A robot's middle finger is held in the palm between two ribs. This is the one on the thumb side. Coordinates start at the knuckle axis, x to the fingertip, y to the palm.
- M2.5 screws into posts at (0, 0) and (−10, 5.7).
- 2 mm pins at (−5.6, 0), (−15.25, 0.2) and (−20.25, 0.2).
- Two pairs of 6.35 mm straps hold the rib at x −47.2 and −24.5, one strap on each edge. The floors of a pair's slots are 15 mm apart.
- At the heel, a spacer's 4 mm spigot at (−70, 3), and a 2 mm spring anchor pin at (−65, −4.7), which this rib must hold fast.
- A 2.5 mm cord sheath crosses the rib's plane near x −36, with its centre at y 3.6, at only 20° to the plane. It must not rub.
- Load: 20 N on the fingertip, 92.5 mm beyond the knuckle, shared by the two ribs.

Twenty a year, used indoors.

A flat plate of 1.52 mm stainless 304, 17 mm deep, meets this brief. It is laser-cut, and the holes are made in a jig.

The sheath decides the outline. At 20° its track through the plate is 2.5 / sin 20° + 1.52 / tan 20° = 11.5 mm long, so a round hole won't do. I cut a dip 13.3 mm long into the palm-side edge, down to y 1.7. The sheath's underside is at about 2.35, which leaves 0.65 mm. The open dip also lets the sheath be laid in from above.

That leaves 10.2 mm of depth. If the finger's two ribs took the whole knock alone, each would carry 20 × 135 / 2 = 1,350 Nmm at the dip's rear corner. Divided by 26.4 mm³ that is 51 MPa.

Notches 1 mm deep take the straps. The anchor's hole is reamed to 1.98 mm for a press fit, and the spigot's hole is 4.1 mm.

CAD program (CadQuery, mm):

```python
"""Middle dipped rib. The outer rib of the middle or ring finger dips where the sheath crosses it."""

import math
import cadquery as cq

SHEET_T = 1.52
STRAP_T = 6.35
CLEAR_M25 = 2.7  # clearance holes, ISO 273 fine
PIN_TIGHT = 1.98
PIN_FREE = 2.03
KNUCKLE_X = 86.5  # the knuckle's place in the hand
GAP = 5.4  # between a finger's side plates
KNUCKLE_STOP = (-5.6, 0)
GUIDE = (-10, 5.7)  # tendon guide, from the knuckle
STOP_X = -22.5
STOP_L = 9.5
STOP_PINS = [(STOP_X + 2.25, 0.2), (STOP_X + STOP_L - 2.25, 0.2)]
STOP_PIN_HOLE = 2.1  # drilled in the ribs; the sheath always thrusts the stop's pins against the same side
SPRING_Y = -4.7

RIB_H, KNUCKLE_R, NOTCH = 17, 7.5, 1  # depth of the ribs
STRAPS_X = (39.3, 62)
COMB_PLAY = 0.1
TIE = (16.5, 3)
RIB_HEEL = 12.5
TIE_SEAT = 4.1
ANCHOR = (21.5, SPRING_Y)
DIP_FROM, DIP_TO, DIP_FLOOR = 44, 57.3, 1.7

r = 3
half = RIB_H / 2
heel = RIB_HEEL - KNUCKLE_X
shoulder = GUIDE[0] + 2

# The edges taper from the shoulder, tangent to the knuckle's round end
lean = math.asin((half - KNUCKLE_R) / -shoulder)
s, c = math.sin(lean), math.cos(lean)

rib = (
    cq.Workplane("XY", origin=(0, 0, -GAP / 2))
    .moveTo(heel + r, -half)
    .lineTo(shoulder, -half)
    .tangentArcPoint((shoulder + half * s, -half * c), relative=False)
    .lineTo(KNUCKLE_R * s, -KNUCKLE_R * c)
    .threePointArc((KNUCKLE_R, 0), (KNUCKLE_R * s, KNUCKLE_R * c))
    .lineTo(shoulder + half * s, half * c)
    .tangentArcPoint((shoulder, half), relative=False)
    .lineTo(heel + r, half)
    .tangentArcPoint((heel, half - r), relative=False)
    .lineTo(heel, r - half)
    .tangentArcPoint((heel + r, -half), relative=False)
    .close()
    .extrude(-SHEET_T)
)

# Strap notches
rib = (
    rib.pushPoints([(x - KNUCKLE_X, y) for x in STRAPS_X for y in (-half, half)])
    .rect(STRAP_T + 2 * COMB_PLAY, 2 * NOTCH)
    .cutBlind(-SHEET_T)
)

# Holes
for d, centres in [
    (CLEAR_M25, [(0, 0), GUIDE]),
    (PIN_FREE, [KNUCKLE_STOP]),
    (STOP_PIN_HOLE, STOP_PINS),
    (TIE_SEAT, [(TIE[0] - KNUCKLE_X, TIE[1])]),
    (PIN_TIGHT, [(ANCHOR[0] - KNUCKLE_X, ANCHOR[1])]),
]:
    rib = rib.pushPoints(centres).circle(d / 2).cutBlind(-SHEET_T)

dip = (
    cq.Workplane("XY", origin=(-KNUCKLE_X, 0, -GAP / 2))
    .moveTo(DIP_FROM, RIB_H)
    .lineTo(DIP_FROM, DIP_FLOOR + r)
    .tangentArcPoint((DIP_FROM + r, DIP_FLOOR), relative=False)
    .lineTo(DIP_TO - r, DIP_FLOOR)
    .tangentArcPoint((DIP_TO, DIP_FLOOR + r), relative=False)
    .lineTo(DIP_TO, RIB_H)
    .close()
    .extrude(-SHEET_T)
)

result = rib.cut(dip)
```
